Design the seat that lets a mower's alternator slide to tension its belt, on top of a 3 mm steel deck. From the alternator's upright shaft, the machine's nose being forward, the alternator must move 21 mm forward to slip the belt on and 23 mm back to tighten it; it has a 52 mm nose pointing down and two M8 bolts at 92 mm either side, whose nuts lie in wide slots in the deck, and the deck offers four M8 holes, 84 mm apart lengthwise and 238 mm across, centred 1 mm behind the shaft. The belt pulls forward with about 300 N, 16 mm below the deck's top; cover walls stand 146 mm to each side and 75 mm behind, and 600 are needed a year.

The deck is cut away under the alternator's nose and nuts, so this plate alone has to carry the alternator there. I use flat 6 mm S235, laser cut, 124 × 264 mm with 10 mm corners, which fits inside the cover.

Three parallel slots give the travel, each with 44 mm between its end centres. The middle one is 56 mm wide and clears the nose by 2 mm a side. The outer two are 9 mm wide and guide the M8 bolts, so the alternator slides straight, and the plate's flat top keeps its pulley in the belt's plane. At each end of the middle slot 12 mm of plate remains.

The belt acts 22 mm below the alternator's seat: 300 N × 22 mm = 6.6 N m. Across the slots 190 mm of width is left, a modulus of 1,140 mm³, so the stress is about 6 MPa. The thickness is there for stiffness.

CAD program (build123d, mm):

```python
"""Alternator bracket. The origin is the middle of its underside, 1 mm behind the alternator's shaft; x is forward."""

from build123d import *

RIGHT, LEFT = SIDES = (-1, 1)
PLATE = 6
CLEAR = {3: 3.4, 4: 4.5, 5: 5.5, 6: 6.6, 8: 9, 10: 11, 12: 13}  # clearance holes
ALTERNATOR_EAR_Y = 92
BELT_SLACK_OFF, BELT_TAKE_UP = 21, 23  # the alternator slides so far in its slots
BRACKET_SIZE = (124, 264)
BRACKET_BOLTS = (84, 238)
NOSE_SLOT_W = 56
SLOTS_L = BELT_SLACK_OFF + BELT_TAKE_UP


def grid(width, height, x=0, y=0):
    return [(x + a * width / 2, y + b * height / 2) for a in SIDES for b in SIDES]


with BuildPart() as bracket:
    with BuildSketch():
        RectangleRounded(*BRACKET_SIZE, 10)
        SlotCenterToCenter(SLOTS_L, NOSE_SLOT_W, mode=Mode.SUBTRACT)
        with Locations(*grid(*BRACKET_BOLTS)):
            Circle(CLEAR[8] / 2, mode=Mode.SUBTRACT)
        with GridLocations(0, 2 * ALTERNATOR_EAR_Y, 1, 2):
            SlotCenterToCenter(SLOTS_L, CLEAR[8], mode=Mode.SUBTRACT)
    extrude(amount=PLATE)

result = bracket.part
```
